Inside a hollow metal bird 17 mm long, this lever carries the tail and lets it bob with the song. Its pivot is a 0.4 mm pin across the body, and all places count from there. The working rod has a round boss of 1.2 mm, centred 2.4 mm ahead and 0.05 below at rest, and rises 0.55 mm at each note. The tail fan is 0.6 mm thick, starts 1.5 mm behind and has its underside 0.28 mm below the pivot. It is heavy enough to sink by itself. The body's slot is 1.1 mm wide. Its floor lies 0.78 mm below the pivot and 1.3 below at 1.4 mm ahead; at the rear opening, 1.3 mm behind, the floor is 0.4 mm below and the roof 0.65 above. The only load is the tail's weight. We need 20 a year.

The tail's own weight can do half the work, so no spring is needed. At rest the rod's boss holds the lever's toe down and the tail up. When the rod rises, the tail sinks until its stem meets the opening's floor, after about 5 degrees.

The toe lies 2.4 mm ahead, right under the boss, and touches it at rest. The arm to it dips first, to pass under the boss, and then runs level, 0.44 mm thick, which leaves 0.12 mm over the sloping floor. The boss round the pivot has a radius of 0.55 mm and a 0.45 mm hole.

Behind, a straight stem 0.6 mm high matches the fan's thickness and runs 1.4 mm into a slot in the fan, where it is glued.

I cut it by laser from 1 mm brass sheet. That thickness leaves 0.05 mm on each side of the body's slot, which keeps the tail upright without washers. The hole is reamed and the outside lacquered.

The part in build123d (millimetres):

```python
"""Tail lever, lying on its side: the origin is on the pivot's axis, x points ahead and y up.

WING_PIN (the centre of the rod's boss), TAIL_PIVOT, FAN_Z, TAIL_TOE and TAIL_STEM count from the bird's perch, 4 mm ahead of the pivot and 4.55 below.
"""

import math
from build123d import *

WING_PIN = (-1.6, 4.5)
TAIL_PIVOT = (-4, 4.55)
FAN_Z = 4.27
FAN_T = 0.6
BEAK_T = 1
FINE_HOLE = 0.45
FINE_BOSS = 0.55


def polar(centre, radius, angle):
    return centre[0] + radius * math.cos(math.radians(angle)), centre[1] + radius * math.sin(math.radians(angle))


def bearing(a, b):
    return math.degrees(math.atan2(b[1] - a[1], b[0] - a[0]))


def seen_from(origin, point):
    return point[0] - origin[0], point[1] - origin[1]


def arm(*discs):
    """A lever's outline: discs (x, y, radius), each joined to the next by their tangents."""
    with BuildSketch() as outline:
        for x, y, radius in discs:
            with Locations((x, y)):
                Circle(radius)
        for a, b in zip(discs, discs[1:]):
            aim, spread = bearing(a, b), math.degrees(math.acos((a[2] - b[2]) / math.dist(a[:2], b[:2])))
            Polygon(polar(a, a[2], aim - spread), polar(b, b[2], aim - spread), polar(b, b[2], aim + spread), polar(a, a[2], aim + spread), align=None)
    return outline.sketch


def window(x0, y0, x1, y1, radius=0):
    with BuildSketch() as outline:
        with Locations(((x0 + x1) / 2, (y0 + y1) / 2)):
            RectangleRounded(x1 - x0, y1 - y0, radius) if radius else Rectangle(x1 - x0, y1 - y0)
    return outline.sketch


LIFTER_BOSS = 0.6
TAIL_TOE = (WING_PIN[0], WING_PIN[1] - LIFTER_BOSS - 0.22)
TAIL_STEM = -6.9

toe, stem, low = seen_from(TAIL_PIVOT, TAIL_TOE), TAIL_STEM - TAIL_PIVOT[0], FAN_Z - TAIL_PIVOT[1]
with BuildPart() as tail:
    with BuildSketch():
        Circle(FINE_BOSS)
        add([arm((0, 0, 0.35), (1.3, -0.9, 0.22), (*toe, 0.22)), window(stem, low, 0, low + FAN_T)])
        Circle(FINE_HOLE / 2, mode=Mode.SUBTRACT)
    extrude(amount=BEAK_T)

result = tail.part
```
